An end washer that holds a roller's hub on its axle.

- The hub is aluminium with a 12 mm bore; its keyway reaches 7.8 mm from the axis.
- The washer lies on the floor of a round recess in the hub, 24 mm across and 7.5 mm deep.
- The axle ends 0.5 mm below that floor and has an M5 thread.
- The screw is an M5 × 16 button head, 2.75 mm high. Its head must stay below the recess's mouth, because a cover goes over it.
- The joint is tightened fully and sees reversing drive torque.
- Quantity: 1,000 a year.

A standard M5 washer is 10 mm across and would drop into the 12 mm bore. This one has to bridge the bore and the keyway and still find hub to press on.

At 20 mm outside it reaches about 2 mm past the keyway and leaves 2 mm all round in the recess. It is 3 mm thick, so that it spans the bore without dishing. With the 2.75 mm head that makes 5.75 mm, and 1.75 mm stays free under the cover. The 16 mm screw still has 12.5 mm in the axle.

The 0.5 mm gap to the axle's end means that the screw clamps the hub and not the axle. The hole is 5.3 mm. It is turned from C45 bar, which needs no tool of its own.

The model, in build123d:

```python
"""Axle washer."""

from build123d import *

CUT = Mode.SUBTRACT
CENTRE = [Location()]
AXLE_WASHER_T = 3


def rounds(places, d, z0, z1, mode=Mode.ADD):
    """A round boss at each place, from z0 to z1 along the place's axis."""
    with Locations(*places), Locations((0, 0, (z0 + z1) / 2)):
        Cylinder(d / 2, abs(z1 - z0), mode=mode)


def holes(places, d, z0, z1):
    rounds(places, d, z0, z1, CUT)


def pin(d, length, lead=0.4):
    with BuildPart() as part:
        rounds(CENTRE, d, 0, length)
        chamfer(part.edges().filter_by(GeomType.CIRCLE), lead)
    return part.part


outside = 20
bore = 5.3
length = AXLE_WASHER_T
lead = 0.3

with BuildPart() as part:
    add(pin(outside, length, lead))
    holes(CENTRE, bore, 0, length)

result = part.part
```
